A pair of straps, one on each face, ties together the two jaw bolts of a bolt cutter against the force of the cut.

Take the point midway between the bolts as datum, with Y through both.

- Bolt shanks: 9.4 mm, free to turn with 0.1 mm of play.
- Under load, with the bolts pressed outwards, their centres must be 33.4 mm apart so that the edges just meet.
- A washer 17 mm in diameter bears on the outside of one strap at each bolt, and one of 16 mm on the other strap.
- A loose roller, 6.5 mm in diameter, lies between the jaws within 5 mm of the datum. The straps must keep it in.
- Tension: 9.8 kN in each strap at the rated cut, half as much again as an overload.
- Damp, oiled now and then. 60,000 a year.

This is a flat tension link needed by the ten thousand, so I pierce and blank it from C45 strip. The holes are then drilled out and reamed to 9.5 mm, and the strap is hardened and blackened.

The holes are 33.3 mm apart, not 33.4: the loaded bolts move outwards by half the play at each end, and that makes up the difference.

The width is 19 mm, which carries the 17 mm washer and covers the roller. Beside a hole 9.5 mm of width is left, so at 4 mm thick the stress is 9.8 kN / 38 mm² = 260 MPa. The rim of a loaded hole sees about three times the mean, near 780 MPa. At 3 mm it would be over 1,000, close to yield in the ordinary cut. The overload on 4 mm still has to be tested.

The ends are shallow arcs with 1.5 mm corners, and leave about 4 mm of metal beyond each hole.

The part in CadQuery (millimetres):

```python
"""Strap."""

import cadquery as cq

JAW_HOLE = 9.5
PLAY = 0.1
JAW_PITCH = 33.5
STRAP_T = 4
STRAP_PITCH = JAW_PITCH - 2 * PLAY
STRAP_END = [(9.5, 23.7, 1.5), (0, 27, 25), (-9.5, 23.7, 1.5)]  # corners and their radii
STRAP = STRAP_END + [(-x, -y, r) for x, y, r in STRAP_END]

strap = cq.Workplane("XY").polyline([corner[:2] for corner in STRAP]).close().extrude(STRAP_T)
for x, y, r in STRAP:
    strap = strap.edges(cq.selectors.NearestToPointSelector((x, y, STRAP_T / 2))).fillet(r)

strap = (
    strap.faces(">Z")
    .workplane(origin=(0, 0, 0))
    .rarray(1, STRAP_PITCH, 1, 2)
    .hole(JAW_HOLE)
)

result = strap
```
